Older users turn this part with their fingers to lock the leg length of a walking aid. It screws on the end of a tube with a 17 x 2 mm outside thread, 0.9 mm deep with a 60 degree profile and 11 mm long; below the thread the tube is 15 mm across. On the tube's end stands a split ring, 6.5 high, whose cone leans 15.5 degrees a side and narrows to 10.4 mm at the top, round a 7 mm rod that passes on upward. Screwing down must squeeze the ring until it holds the rod against 100 N, which takes an axial push of about 250 N, before anything else touches the tube's end. It is used outdoors, and the yearly need is 40,000.

I mould the collar in glass-filled nylon with its cone, and then cut the thread and its relief in one set-up, because a straight core can't leave a thread behind.

The cone matches the ring's and meets it only near the top, where squeezing moves it most. The floor of the bore lies 2.5 mm above the tube's end when the ring is tight, so the push all goes into the ring. A relief 3 mm long gives the threading tool its run-out.

The thread's crests are at 15.5 mm and clear the 15 mm tube by 0.25 a side. Outside, 22 mm leaves a wall of about 1.9 mm over the relief. The collar is 23 mm high and domes in to 13 mm at the top, with a 7.6 mm hole for the rod.

For weak fingers there are two thumb ribs, which bring the width to 26.8 mm.

The part in CadQuery (millimetres):

```python
"""Collar. moulded: as it leaves the mould. A straight core can't form the thread, so that and its relief are cut.
z = 0 is the open lower end; the tube's end lies at z = 12 when the ring is tight."""

import math
import cadquery as cq

ROD_D = 7
COLLAR_THREAD, COLLAR_PITCH, COLLAR_GRIP = 17, 2, 11  # a coarse thread that stands on the tube, so the collar's crests clear the tube
THREAD_DEPTH, THREAD_ANGLE, THREAD_PLAY = 0.9, 60, 0.15
COLLAR_FLOOR, COLLAR_RELIEF = 14.5, 3  # the floor stays clear of the tube's end when the split ring (the collet) is tight
COLLAR_D, COLLAR_H, COLLAR_TOP_D, COLLAR_NECK, COLLAR_WING, COLLAR_RIB = 22, 23, 13, 3, 2.4, 2.6
COLLET_D = 14
COLLET_TIP_D = 10.4
COLLET_H = 6.5
COLLAR_SEAT = COLLAR_GRIP + 1
COLLAR_TURNS = math.ceil(COLLAR_SEAT / COLLAR_PITCH)


def rounded(points):
    """A closed outline through corners (x, y, radius)."""
    outline = cq.Sketch().polygon([p[:2] for p in points + points[:1]])
    for x, y, radius in points:
        if radius:
            outline = outline.reset().vertices(cq.selectors.NearestToPointSelector((x, y, 0))).fillet(radius)
    return outline.reset()


def turned(corners):
    """A round piece about z, from corners (radius, z) or (radius, z, edge radius)."""
    outline = rounded([(*c, 0)[:3] for c in corners])
    return cq.Workplane("XZ").placeSketch(outline).revolve(360, (0, 0, 0), (0, 1, 0))


FLANK = math.tan(math.radians(THREAD_ANGLE / 2))
THREAD_LAND = COLLAR_PITCH / 2 - THREAD_DEPTH * FLANK
COLLAR_ROOT, COLLAR_LAND = COLLAR_THREAD / 2 + THREAD_PLAY, THREAD_LAND + 2 * THREAD_PLAY * (1 - FLANK)


def thread_groove(floor, land, way):
    """One turn of a groove, that wide at the radius of its floor; way: 1 if it opens outward, -1 if inward."""
    depth = THREAD_DEPTH + 0.1
    mouth, half = floor + way * depth, land / 2 + depth * FLANK
    helix = cq.Wire.makeHelix(COLLAR_PITCH, COLLAR_PITCH, floor)
    return (
        cq.Workplane("XZ")
        .polyline([(floor, land / 2), (mouth, half), (mouth, -half), (floor, -land / 2)])
        .close()
        .sweep(cq.Workplane(obj=helix), isFrenet=True)
    )


def collet_radius(z):
    return (COLLET_D + (COLLET_TIP_D - COLLET_D) * z / COLLET_H) / 2


moulded = False

r, hole, crest, neck = COLLAR_D / 2, ROD_D / 2 + 0.3, COLLAR_ROOT - THREAD_DEPTH, COLLAR_TOP_D / 2
cone = [(collet_radius(z), COLLAR_SEAT + z) for z in (COLLET_H + 1.3, 4.3)]
bore = [(crest - 1, COLLAR_FLOOR), (crest, COLLAR_FLOOR), (crest + 0.13, 1), (COLLAR_ROOT + 0.2, 0)]
groove = thread_groove(COLLAR_ROOT, COLLAR_LAND, -1)

# two thumb ribs
ribs = (
    cq.Workplane("YZ")
    .placeSketch(rounded([(r - 1.5, 0, 0), (r + COLLAR_WING, 0, 0), (r + COLLAR_WING - 0.2, 4, 3), (r - 1.5, COLLAR_SEAT + 2, 0)]))
    .extrude(COLLAR_RIB, both=True)
    .mirror("XZ", union=True)
)
taper = (
    cq.Workplane("XZ")
    .polyline([(-COLLAR_RIB / 2, 0), (COLLAR_RIB / 2, 0), (COLLAR_RIB / 2 - 0.3, COLLAR_H), (0.3 - COLLAR_RIB / 2, COLLAR_H)])
    .close()
    .extrude(COLLAR_D, both=True)
)
body = turned([(r, 0), (r - 0.35, COLLAR_H - COLLAR_NECK - 3.5, 7), (neck, COLLAR_H - COLLAR_NECK, 0.5), (neck - 0.1, COLLAR_H, 1), (hole, COLLAR_H), (hole, cone[0][1]), *cone, *bore])
collar = ribs.intersect(taper).union(body)

if not moulded:
    relief = cq.Workplane("XY", origin=(0, 0, COLLAR_FLOOR - COLLAR_RELIEF)).circle(COLLAR_ROOT + 0.05).extrude(COLLAR_RELIEF)
    collar = collar.cut(relief)
    for k in range(-1, COLLAR_TURNS):
        collar = collar.cut(groove.translate((0, 0, k * COLLAR_PITCH)))

result = collar
```
